Movable supports hold a car panel on a measuring table. Each has a magnetic base, an upright and a cap that clamps an adjustable rod. Design the upright. Heights are from the table.

- Base: shoulder at 14 mm, and above it a spigot 129.8 mm across and 46 mm long.
- Cap: rests on the upright at 479 mm, with a spigot 129.8 mm across and 12 mm long. Its rim is 140 mm across.
- The magnet's switch stem, 6 mm thick, comes out radially at 28 mm, on one side.
- Side push: 50 N at 995 mm. The upright's top may move no more than 0.02 mm.
- Carried by hand. Three per machine, 90 a year.

Stiffness decides this, with little weight. A tube of 140 x 5 mm matches the cap's rim and slips over both spigots with 0.1 mm of gap all round, which suits glue. So the ends need no threads or flanges. They are sawn square at 465 mm and then bored to 130 mm, 47 mm deep at the lower end and 13 mm at the upper, because an extruded tube's bore can be several tenths out and may not pass the spigots. Where the bore comes wider than 130 mm, a gap-filling epoxy takes up the rest.

In 6063-T6, with I = 4.84x10⁶ mm⁴, a 50 N push at the rod moves the tube's top by 0.013 mm. The stress stays under 1 MPa. A steel tube would bend less but weigh about three times as much, and people carry these about.

One 6.6 mm hole, 14 mm above the lower end, lets the switch stem through. It goes through one wall only. The tube is then painted.

The model, in FreeCAD:

```python
"""Tall column. Origin in the middle of its lower end, 14 mm above the table; z is up."""

import FreeCAD as App
import Part
from FreeCAD import Vector

FRONT = Vector(0, -1, 0)
COLUMN_D = 140
COLUMN_WALL = 5
COLUMN_BASE = (160, 14)
COLUMN_TUBES = {"Short column": 115, "Middle column": 275, "Tall column": 465}
MAGNET = (100, 50)
KNOB_Z = 28

CLEARANCE = {3: 3.4, 4: 4.5, 5: 5.5, 6: 6.6, 8: 9, 10: 11, 12: 13.5}


def tube(d, wall, length):
    outer = Part.makeCylinder(d / 2, length)
    inner = Part.makeCylinder(d / 2 - wall, length)
    return outer.cut(inner)


KNOB_AT = Vector(0, -MAGNET[1] / 2, KNOB_Z) if False else Vector(0, -MAGNET[0] / 2, KNOB_Z)


def column(name):
    part = tube(COLUMN_D, COLUMN_WALL, COLUMN_TUBES[name])
    knob_hole = Part.makeCylinder(
        CLEARANCE[6] / 2, COLUMN_D, KNOB_AT - Vector(0, 0, COLUMN_BASE[1]), FRONT
    )
    return part.cut(knob_hole)


result = column("Tall column")
Part.show(result)
```
